A mains power supply, a breaker and a drive board stand on a tray inside a cooking machine's cabinet, and need a cover that keeps fingers off live parts and lets out about 20 W of heat. Measured from the tray's centre and the cabinet floor, the tray is 160 mm wide and 300 long, has end walls up to 89.5 high, and flat feet 1 mm thick that reach x ±99, with M4 threads below them at (±92, ±120). The breaker's body is 88 high at (52, 40), and its 28 × 8 toggle rises to 100 and must be worked from outside. Yearly need: 600.

The tray closes its own ends, so the cover only has to be a top with two sides: a hat section in 1 mm 304, laser-cut and folded four times. There are no corners to weld.

Inside it is 161 mm wide, 0.5 mm clear of the tray on each side. Its underside lies at 91 mm, 1.5 mm over the end walls and 3 mm over the breaker. The feet rest on the tray's feet, so the same four screws hold both down.

A 32 × 18 opening lets the toggle through. For the heat, each side has twelve upright slots of 36 × 4 mm, 34 cm² in all. They are in the sides, so drips from above don't fall straight in, and at 4 mm wide they stop a 12 mm test finger.

The model, in FreeCAD:

```python
"""Control lid."""

import FreeCAD as App
import Part
from FreeCAD import Vector

PANEL_T = 1
BOX_X = 80
BOX_Y = 150
BOX_FOOT = 19
BOX_H = 92
BOX_SCREWS = [(x, y) for x in (-92, 92) for y in (-120, 120)]
BREAKER_AT = (52, 40)
BOX_GROMMET_Z = 60


def bend_edges(shape, corners):
    """The edges along y that run through corners (x, z), on both sides of the lid."""
    return [
        e for e in shape.Edges
        if any(
            Vector(abs(e.CenterOfMass.x), e.CenterOfMass.y, e.CenterOfMass.z).distanceToPoint(Vector(u, 0, v)) < 0.01
            for u, v in corners
        )
    ]


def slot(y, z, length, width, depth):
    """An upright slot centred on (y, z), cut along x to depth on each side."""
    r, h = width / 2, length / 2 - width / 2
    a, b = Vector(-depth, y - r, z - h), Vector(-depth, y - r, z + h)
    c, d = Vector(-depth, y + r, z + h), Vector(-depth, y + r, z - h)
    outline = Part.Wire([
        Part.LineSegment(a, b).toShape(),
        Part.Arc(b, Vector(-depth, y, z + h + r), c).toShape(),
        Part.LineSegment(c, d).toShape(),
        Part.Arc(d, Vector(-depth, y, z - h - r), a).toShape(),
    ])
    return Part.Face(outline).extrude(Vector(2 * depth, 0, 0))


t, x, foot = PANEL_T, BOX_X + 0.5 + PANEL_T, BOX_X + BOX_FOOT

# the folded sheet: outer face, then back along the inner face
section = [
    (foot, 2 * t), (x, 2 * t), (x, BOX_H), (-x, BOX_H), (-x, 2 * t), (-foot, 2 * t),
    (-foot, t), (-x + t, t), (-x + t, BOX_H - t), (x - t, BOX_H - t), (x - t, t), (foot, t),
]
points = [Vector(u, -BOX_Y, v) for u, v in section]
lid = Part.Face(Part.makePolygon(points + points[:1])).extrude(Vector(0, 2 * BOX_Y, 0))

# inside radius t, outside radius 2 t
lid = lid.makeFillet(t, bend_edges(lid, [(x, 2 * t), (x - t, BOX_H - t)]))
lid = lid.makeFillet(2 * t, bend_edges(lid, [(x - t, t), (x, BOX_H)]))

cuts = [Part.makeCylinder(2.5, BOX_H, Vector(u, v, 0)) for u, v in BOX_SCREWS]

# the breaker's toggle
toggle = Part.makeBox(32, 18, BOX_H + 1, Vector(BREAKER_AT[0] - 16, BREAKER_AT[1] - 9, 0))
cuts.append(toggle.makeFillet(2, [e for e in toggle.Edges if e.BoundBox.ZLength > BOX_H]))

# vents
cuts += [slot(20 * (i - 5.5), BOX_GROMMET_Z, 36, 4, foot) for i in range(12)]

result = lid.cut(cuts).removeSplitter()
Part.show(result)
```
